Inside a gearbox's hollow output shaft sits a keyed pinion shaft. Your part keeps it there. A single M10 screw in the end of the pinion shaft, with an 18 mm toothed lock washer under its head, pulls against the hollow shaft's end face through your part.

The hollow shaft is 45 mm outside and 28 mm in the bore, with a 1 mm chamfer at the mouth. A seal runs on its outside, so stay within the 45. The pinion shaft ends 2 mm inside the hollow one. The helical teeth push or pull along the axis with up to 1.4 kN, reversing with each change of direction. Everything turns at up to 300 rpm. Dry hall, some oil mist. We need 40 a year.

The screw head is smaller than the 30 mm mouth that it has to span, so this is a thick washer loaded in bending. It seats on the ring between 30 and 42 mm. The 42 mm outside keeps it 1.5 mm clear of the seal's track all round.

At 6 mm thick, the 1.4 kN thrust bends it to about 40 MPa. The screw's preload has to be several times that thrust, or the joint would work loose as the teeth reverse, so I want the higher strength of C45 over mild steel. Five times the thrust is 7 kN, which bends the washer to about 200 MPa; normalized C45 yields at about 300 MPa. Tighten the screw to 13 N m for that, and no further: the 49 N m usual for an M10 screw of class 8.8 pulls with some 27 kN, which comes to about 770 MPa and would dish the washer. The 13 N m must stand on the assembly drawing.

The bore is 11 mm for the M10 screw. The seating face is flat right across; since the pinion shaft ends 2 mm short, the washer can't bottom on it. The outer edge gets a 1 mm chamfer on the screw's side. It is turned, parted from bar and faced, then zinc plated.

CAD program (CadQuery, mm):

```python
"""Travel end washer."""

import cadquery as cq

CLEAR = {5: 5.5, 6: 6.6, 8: 9, 10: 11, 12: 13.5, 16: 17.5, 20: 22, 24: 26}
LEAD_IN = 1
END_SCREW = 10
END_WASHER = (42, 6)


def end_washer(screw, washer):
    d, t = washer
    return (
        cq.Workplane("XY")
        .circle(d / 2)
        .extrude(t)
        .faces(">Z")
        .edges()
        .chamfer(LEAD_IN)
        .faces(">Z")
        .workplane()
        .hole(CLEAR[screw])
    )


result = end_washer(END_SCREW, END_WASHER)
```
